- Keeps rain that lands in a turret's scanner slot from running down through the slot's floor.
- Datum: the scanner's axis on the slot's floor; x across, y to the rear, in mm.
- Below: plastic floor with 11 mm holes at (±38, -12) and (±38, 18), and a 24 mm cable hole at (0, 20).
- Above: a flat metal disc, 140 in diameter, held 2 mm above the floor.
- Spacers, 8 mm thick, pass through the four smaller holes and set that gap.
- The floor swells with moisture and must be able to slide.
- Water, frost, sun from the front. 60 a year.

The gap is fixed at 2 mm by the spacers, so a soft sheet of 3 mm is squeezed by a third and seals with little force on the floor. Closed-cell EPDM foam doesn't soak up water, and it lets the plastic creep under it. A laser cuts it flat, without a tool.

One pad of 102 x 64 mm with 18 mm corners covers all five holes. It leaves at least 4.5 mm of foam outside each floor hole and stays under the disc all round. The spacer holes are 8 mm, so the foam closes on the spacers and covers the play in the floor's 11 mm holes. The cable hole matches the floor's 24 mm.

The model, in build123d:

```python
"""Seat seal. Closes the slot's floor round the lead and the four spacers."""

from build123d import *

THICK_FOAM = 3
TURRET_Y = -226
SPACER_D = 8
LIDAR_WAY = (0, 20)
LIDAR_WAY_D = 24
POST_Y = -208
SEAT_BOLTS = [(i * 38, v) for i in (1, -1) for v in (-12, POST_Y - TURRET_Y)]


def level(z):
    return Plane.XY.offset(z)


def pad(plane, w, h, r=0, at=((0, 0),)):
    """A sketch of rectangles with corner radius r."""
    with BuildSketch(plane) as sketch:
        with Locations(*at):
            if not r:
                Rectangle(w, h)
            elif 2 * r < min(w, h):
                RectangleRounded(w, h, r)
            else:
                SlotOverall(max(w, h), min(w, h), rotation=90 * (h > w))
    return sketch.sketch


def discs(plane, d, at=((0, 0),)):
    with BuildSketch(plane) as sketch:
        with Locations(*at):
            Circle(d / 2)
    return sketch.sketch


def cut(sketch, amount, both=False):
    extrude(sketch, amount, both=both, mode=Mode.SUBTRACT)


with BuildPart() as seal:
    extrude(pad(level(0), 102, 64, 18, [(0, 8)]), THICK_FOAM)
    cut(discs(level(0), SPACER_D, SEAT_BOLTS) + discs(level(0), LIDAR_WAY_D, [LIDAR_WAY]), THICK_FOAM)

result = seal.part
```
